In each of a robot's four wheel drives, this gear takes the motor's torque from an idler and hands it to a smaller gear on the same axis.

- Idler: 46 teeth, module 1.25, 20 degrees, profile shift -0.3, 7 mm wide, centre 60 mm away.
- Seat on the smaller gear: 30.03 mm in diameter and 7 mm high, above a 31 mm shoulder. The idler's teeth are level with it.
- The seat is a thin ring around a 24 mm ball bearing, so it can't take a key.
- Level with the seat, nothing but the idler comes within 35 mm of the axis. A plate lies 13 mm above the shoulder, and a shaft's end turns 0.7 mm below it.
- Torque: 2.5 N m in use, 16.8 N m with the motor stalled, both ways.
- Grease and carpet dust; four a year.

The centres give the tooth count: 2 x 60 / 1.25 - 46 = 50. A shift of +0.3 balances the idler's.

A key would cut through the thin seat, so torque must pass by a press fit. A 30.00 mm bore on 30.03 mm gives about 33 MPa of pressure. With friction at 0.12 that holds about 35 N m, twice the stall torque. The fit decides the process: hardening moves the bore by more than this interference allows, so it is ground afterwards.

I turn the blank from 42CrMo4, hob it and harden it. At stall the teeth carry 16.8 / 0.03125 = 538 N over a 7 mm face, roughly 150 MPa at the root. The gear is a plain disc, 65.75 mm over its tips. The seat is as high as the face is wide, so it needs no boss.

CAD program (build123d, mm):

```python
"""Drive gear."""

import math
from build123d import *

HEX_BORE = 12.75
F688 = dict(bore=8, outside=16, width=5, flange=18, rim=1.1)
SEAT_16 = 15.99
COLLAR_W = 10
BACKLASH = 0.1
TOP_Z = 157
END_FLOAT = 0.2
FACE = 7  # width of the spur gears
STEER_LEVEL, PLANET_LEVEL, MOTOR_LEVEL = 126, 134.6, 144
MODULE, FINE_MODULE, SHIFT = 1.25, 1, 0.3
IDLER_N = 46
FIRST_N = 50
PLANET_N = 16
BEVEL_HEX = 6.35
STEER_HEX = 8
SUN_SEAT = 30
IDLER_SEAT = 10
PICKUP_N = 32
KICKER_N = 20
CUT = Mode.SUBTRACT


def polar(radius, angle, centre=(0, 0)):
    return centre[0] + radius * math.cos(math.radians(angle)), centre[1] + radius * math.sin(math.radians(angle))


def heading(a, b):
    return math.degrees(math.atan2(b[1] - a[1], b[0] - a[0]))


HIGH_SEAT = TOP_Z - F688["rim"]
HIGH_SHOULDER = HIGH_SEAT - END_FLOAT


def section(profile):
    """Half of a turned piece's section, from points (r, z); a third number is a chamfer."""
    return Plane.XZ * Face(Wire.make_polygon([(*p, 0) for p in chamfered(profile)]))


def chamfered(profile):
    points = []
    for before, p, after in zip(profile[-1:] + profile[:-1], profile, profile[1:] + profile[:1]):
        points += [polar(p[2], heading(p, q), p) for q in (before, after)] if len(p) > 2 else [p]
    return points


def tip_radius(module, teeth, shift=0):
    return module * (teeth / 2 + 1 + shift)


def flank(module, teeth, shift, radius, backlash=BACKLASH):
    """Half the angle that a 20 degree involute tooth takes at that radius."""
    pressure, pitch = math.radians(20), module * teeth / 2
    roll = math.acos(min(pitch * math.cos(pressure) / radius, 1))
    half = (module * (math.pi / 2 + 2 * shift * math.tan(pressure)) - backlash) / (2 * pitch)
    return math.degrees(half + math.tan(pressure) - pressure - math.tan(roll) + roll)


def gaps(module, teeth, shift=0):
    """What a hob takes from a gear's blank; a tooth stands on +x."""
    tip, root = tip_radius(module, teeth, shift), module * (teeth / 2 - 1.25 + shift)
    start = max(module * teeth / 2 * math.cos(math.radians(20)), root + 0.3 * module)
    radii, edges, step = (start, (start + tip) / 2, tip + 0.05), [], 360 / teeth
    halves = [flank(module, teeth, shift, r) for r in radii]
    foot = min(halves[0] + math.degrees(0.25 * module / root), step * 0.46)
    for k in range(teeth):
        rise, fall = ([polar(r, k * step + way * h) for r, h in zip(radii, halves)] for way in (-1, 1))
        before, after, following = (polar(root, k * step + a) for a in (-foot, foot, step - foot))
        edges += [Edge.make_line(before, rise[0]), Edge.make_three_point_arc(*rise), Edge.make_line(rise[2], fall[2]),
                  Edge.make_three_point_arc(*fall[::-1]), Edge.make_line(fall[0], after), Edge.make_line(after, following)]
    return Face(Wire.make_circle(tip + 1), [Wire(edges)])


def hexagon(flats):
    return Face(Wire.make_polygon([(*polar(flats / math.sqrt(3), 60 * k), 0) for k in range(6)]))


STEER_TOP = STEER_LEVEL + FACE
SUN_TOP = MOTOR_LEVEL + FACE
GEARS = {
    "drive": (MODULE, FIRST_N, SHIFT, FACE, SUN_SEAT, False, None),
    "idler": (MODULE, IDLER_N, -SHIFT, FACE, IDLER_SEAT, False, None),
    "planet": (MODULE, PLANET_N, SHIFT, FACE, BEVEL_HEX + 0.05, True, (10.5, STEER_TOP - PLANET_LEVEL)),
    "steering": (FINE_MODULE, FIRST_N, -SHIFT, FACE, STEER_HEX + 0.05, True, (11.4, HIGH_SHOULDER - SUN_TOP - 0.1)),
    "pickup": (MODULE, PICKUP_N, 0, COLLAR_W - 1, HEX_BORE, True, (19, -1)),
    "kicker": (MODULE, KICKER_N, 0, COLLAR_W - 1, HEX_BORE, True, (19, -1)),
    "reverser": (MODULE, KICKER_N, 0, COLLAR_W - 1, SEAT_16, False, None),
}


def gear_profile(kind):
    module, teeth, shift, face, bore, _, boss = GEARS[kind]
    tip, (boss_d, boss_h) = tip_radius(module, teeth, shift), boss or (0, 0)
    below = [(boss_d / 2, boss_h), (boss_d / 2, 0)] if boss_h < 0 else []
    above = [(boss_d / 2, face), (boss_d / 2, face + boss_h)] if boss_h > 0 else []
    return [(bore / 2, min(boss_h, 0), 0.3), *below, (tip, 0), (tip, face), *above, (bore / 2, face + max(boss_h, 0), 0.3)]


kind = "drive"

module, teeth, shift, face, bore, hexed, _ = GEARS[kind]
with BuildPart() as gear:
    revolve(section(gear_profile(kind)), Axis.Z)
    extrude(gaps(module, teeth, shift), face, mode=CUT)
    if hexed:
        extrude(hexagon(bore), 2 * face, both=True, mode=CUT)

result = gear.part
```
